Under the roof of a small drone a tray must hold a warm camera board and the battery plug. Take the aircraft's centre as datum, y towards the tail and z from the shoulders of six posts. The posts' 3.3 mm necks rise at (±21.2, ±12.65) and (±16, 46.3) to the roof at z = 3. The board, 30 x 46 x 0.8 mm, hangs with its upper face at z = -1.7 on M1.4 x 5 screws at (±13, -19.5) and (±13, 21.5). The plug is 5.2 x 10.2 mm and 11 high, with its foot at (-5.2, -30.2, -7) and waists of 7 x 3 x 0.4 mm in its flat faces, centred at z = -4. It goes in from the left, where a separate cap with two M1.4 screws closes on it, and sees 30 N up and down. Its top reaches z = 4, in a roof hatch 17 mm wide that is open from y = -35.6 to -24.5. The nose walls offer ledges at z = 0, from y = -37.4 to -33.8 and from x = 10.6 to 15.6 on each side. The tray also carries a speaker, 8 x 12 mm, at (10.5, 31.5) with its upper face at z = 1.4, and a card socket, 11.8 x 11.5 mm, at (2.3, 41.6) with its upper face at z = -1.2. A microphone's flex, 4.6 mm wide, crosses the left rim under the roof at y = -4.2. The battery's strap needs the roof's slots, 21 mm long and 3.2 mm wide: two across, centred at (0, ±16.8), and two lengthwise, centred at (±13.8, 0). Keep it light; 300 a year.

A thin rim, cross bars and a deep plug seat in one piece suit sintering, and PA12 stands the board's warmth. The tray is 3 mm thick, so it fills the space between the posts' shoulders and the roof. Its six holes are drilled to 3.4 mm, which leaves 0.1 mm of play on the necks. Sintering can put their spacing 0.3% out, or 0.18 mm over the posts' 59 mm, and that play doesn't take it up. So the holes are sintered at 3 mm, which leaves 0.2 mm all round to cover that error, and drilled through a jig with the posts' spacing. The model shows them drilled.

The middle is open. Two bars 3.4 mm wide cross it and carry bosses that hold the board 1.7 mm below the tray. Centred 0.5 mm outside the board's screws, the front bar would lap its strap slot by 0.1 mm, so both bars are set 0.8 mm out, and the front one clears its slot by 0.2 mm. Pads at the front rest on the nose's ledges, close to the plug, so pushing it in doesn't bend the whole tray.

The seat is open to the left. A ledge 0.8 mm thick goes under the plug's foot and a rib fills its waist; the cap supplies the other half of each. On a 30 N pull the two ribs bear 30 / (2 x 0.35 x 6.6) = 6.5 MPa. The seat's side stops 0.3 mm short of the plug's face, so the cap clamps the plug and not the tray.

The model, in build123d:

```python
"""Board carrier. The rim follows the roof's edge; bars carry the camera board and the seat of the battery plug, a thin plate the speaker, and a block the card socket."""

from math import acos, sin, tan
from build123d import *

HEAD_H = 2
BOTTOM_T, ARM_T, MIDDLE_T, STANDOFF_L, CARRIER_T, TOP_T = 1.5, 4, 2, 20, 3, 1.5
BOTTOM_Z = HEAD_H
ARM_Z = BOTTOM_Z + BOTTOM_T
MIDDLE_Z = ARM_Z + ARM_T
DECK_Z = MIDDLE_Z + MIDDLE_T
CARRIER_Z = DECK_Z + STANDOFF_L
TOP_Z = CARRIER_Z + CARRIER_T
ROOF_Z = TOP_Z + TOP_T
M14_PILOT = 1.15
M14_L = 5
PLAY = 0.2
GLUE_LINE = 0.15
STACK = 25.5
STACK_Y = 25.4
POST_X, POST_Y = 21.2, STACK_Y - STACK / 2
TAIL_X, TAIL_Y = 16, 46.3
SIDES = (1, -1)
MID_POSTS = [(s * POST_X, e * POST_Y) for s in SIDES for e in SIDES]
TAIL_POSTS = [(s * TAIL_X, TAIL_Y) for s in SIDES]
NECK_HOLE = 3.4  # as drilled through the jig; sintered at 3
TAIL_EDGE = [(0, 46.2, 50), (19.9, 50.7, 3.4), (17.7, 33, 50)]
WAIST = [(25.2, POST_Y, 4), (19.4, 0, 20), (25.2, -POST_Y, 4)]
TOP_EDGE = [*TAIL_EDGE, *WAIST, (18.5, -26, 35), (17.8, -43.9, 2), (0, -41.4, 60)]
HATCH = [(8.5, -24.5, 0.8), (8.5, -36.6, 0.8), (0, -35.4, 25)]
CAGE_X = 15.6
CAGE_RIB = 5
LUG_Y, STEP_Y = -37.4, -33.8  # the ledges of the nose walls lie between these, and the tray's front rests on them
MAIN_Y = 1
MAIN_BOSS = 1.7
MAIN_SCREWS = [(s * 13, MAIN_Y + e * 20.5) for s in SIDES for e in SIDES]
CARRIER_NOSE, CARD_DROP = LUG_Y + PLAY, 1.2
CARRIER_BAR, CARRIER_BAR_OUT = 3.4, 0.8  # set outward to free the roof's strap slots; the front bar clears its slot by 0.2
SPEAKER_AT, SPEAKER = (10.5, 31.5), (8, 12, 2.4)
CARD_AT = (2.3, 41.6)
CARD = (13.5, 13.5, 0.8)
XT30 = (11, 10.2, 5.2)
XT30_WAIST = (7, 3, 0.4)
XT30_AT = (-5.2, -30.2, ROOF_Z - 0.5 - XT30[0])
PLUG_SEAT_HALF = 8
PLUG_WALL = 1.8
PLUG_FLOOR = 0.8
PLUG_GAP = 0.3
PLUG_SCREW = (6.65, 3)
MIC_X = 23
MIC_FLEX_Y = -4.2
MIC_FLEX_W = 4.6
DOWN = (Align.CENTER, Align.CENTER, Align.MAX)


def outline(corners):
    """A face within (x, y, radius) corners."""
    bends = []
    for before, (x, y, radius), after in zip(corners[-1:] + corners[:-1], corners, corners[1:] + corners[:1]):
        tip = Vector(x, y)
        a, b = (Vector(*before[:2]) - tip).normalized(), (Vector(*after[:2]) - tip).normalized()
        half = acos(max(-1, a.dot(b))) / 2
        run = radius / tan(half)
        bends.append((tip + a * run, tip + (a + b).normalized() * (radius / sin(half) - radius), tip + b * run) if radius else (tip, None, tip))
    with BuildSketch() as sketch:
        with BuildLine():
            for (start, middle, end), following in zip(bends, bends[1:] + bends[:1]):
                if middle is not None:
                    ThreePointArc(start, middle, end)
                Line(end, following[0])
        make_face()
    face = sketch.face()
    return face if face.normal_at().Z > 0 else -face


def both_sides(half):
    """The corners of a symmetric outline, from those of its +x half."""
    return half + [(-x, y, r) for x, y, r in half[::-1] if x]


def sideways(side, x, y, z):
    return Location((side * x, y, z), (0, side * 90, 0))


PLUG_SCREWS = [(XT30_AT[1] + e * PLUG_SCREW[0], XT30_AT[2] + PLUG_SCREW[1]) for e in SIDES]
PLUG_FACE = XT30_AT[0] + XT30[2] / 2


def plug_grip(side):
    """The ledge under one flat face of the battery plug, and the rib that lies in its waist."""
    with BuildPart() as grip:
        with Locations(Location(XT30_AT) * Location((side * XT30[2] / 2, 0, 0), 90 + 90 * side)):
            Box(1, XT30_WAIST[0], PLUG_FLOOR, align=(Align.MIN, Align.CENTER, Align.MAX))
            with Locations((0, 0, PLUG_SCREW[1])):
                Box(XT30_WAIST[2] - 0.05, XT30_WAIST[0] - 2 * PLAY, XT30_WAIST[1] - PLAY, align=(Align.MIN, Align.CENTER, Align.CENTER))
    return grip.part


edge = outline(both_sides(TOP_EDGE))
x, y, foot = XT30_AT
back, low, between = x - XT30[2] / 2, foot - PLUG_FLOOR - CARRIER_Z, 2 * (CAGE_X - CAGE_RIB - PLAY)
with BuildPart() as carrier:
    with BuildSketch():
        add(edge)
        add(outline(both_sides([(15.4, 45, 1), (16.4, 32, 40), (20.6, 16.5, 1), (18.2, POST_Y, 3), (19.6, 8, 3), (19, 0, 20), (19.6, -8, 3), (18.2, -POST_Y, 3), (19.8, -17, 1), (16.6, -27, 25), (16.1, -50, 0)])), mode=Mode.SUBTRACT)
        with Locations(MID_POSTS + TAIL_POSTS):
            Circle(3.1)
        with Locations((0, CARRIER_NOSE)):
            Rectangle(60, 20, align=(Align.CENTER, Align.MAX), mode=Mode.SUBTRACT)
        with Locations([(s * 13.3, CARRIER_NOSE) for s in SIDES]):  # pads on the nose walls' ledges
            Rectangle(9.4, STEP_Y - CARRIER_NOSE, align=(Align.CENTER, Align.MIN))
        with Locations([(0, y + (CARRIER_BAR_OUT if y > 0 else -CARRIER_BAR_OUT)) for x, y in MAIN_SCREWS if x > 0]):  # the board's bars
            Rectangle(50, CARRIER_BAR)
        add(outline([(-20, HATCH[0][1], 0), (PLUG_FACE, HATCH[0][1], 0), (9, -21, 0), (-20, -21, 0)]))  # widened at the plug's seat
        add(edge, mode=Mode.INTERSECT)
    extrude(amount=CARRIER_T)
    with Locations((0, y - XT30[1] / 2, CARRIER_T)):  # the bar between the pads
        Box(between, CARRIER_BAR, CARRIER_T + 2, align=(Align.CENTER, Align.MAX, Align.MAX))
    with Locations((back - PLUG_WALL, y, low)):  # the plug's seat, open to the left
        Box(PLUG_WALL + XT30[2] - PLUG_GAP, 2 * PLUG_SEAT_HALF, CARRIER_T - low, align=(Align.MIN, Align.CENTER, Align.MIN))
    with BuildSketch(Plane.XY.offset(low)), Locations((back, y)):
        half = XT30[1] / 2 + GLUE_LINE
        add(outline([(2 * XT30[2], half, 0), (0, half, 0), (0, -half, 1.8), (2 * XT30[2], -half, 0)]))
    extrude(amount=CARRIER_T - low, mode=Mode.SUBTRACT)
    add(Location((0, 0, -CARRIER_Z)) * plug_grip(-1))
    with Locations([sideways(1, PLUG_FACE - PLUG_GAP, y, z - CARRIER_Z) for y, z in PLUG_SCREWS]):
        Cylinder(M14_PILOT / 2, M14_L, align=DOWN, mode=Mode.SUBTRACT)
    with BuildSketch(Plane.XY.offset(CARRIER_T)):
        with Locations(SPEAKER_AT):
            Rectangle(SPEAKER[0] + 5, SPEAKER[1] + 7)
        with Locations((CARD_AT[0], CARD_AT[1] + 1.5)):
            Rectangle(CARD[0] - 2, 6)
        add(edge, mode=Mode.INTERSECT)
    extrude(amount=-1.6)
    with Locations((CARD_AT[0], CARD_AT[1] + 1.5, CARRIER_T)):
        Box(CARD[0] - 2, 6, CARRIER_T + CARD_DROP, align=DOWN)
    with Locations([(x, y, CARRIER_T) for x, y in MAIN_SCREWS]):
        Cylinder(1.8, CARRIER_T + MAIN_BOSS, align=DOWN)
        Hole(M14_PILOT / 2)
    with Locations(MID_POSTS + TAIL_POSTS):
        Hole(NECK_HOLE / 2)
    with Locations((MIC_X - 2, MIC_FLEX_Y, CARRIER_T)):
        Box(8, MIC_FLEX_W + 0.6, 0.6, align=DOWN, mode=Mode.SUBTRACT)

result = carrier.part
```
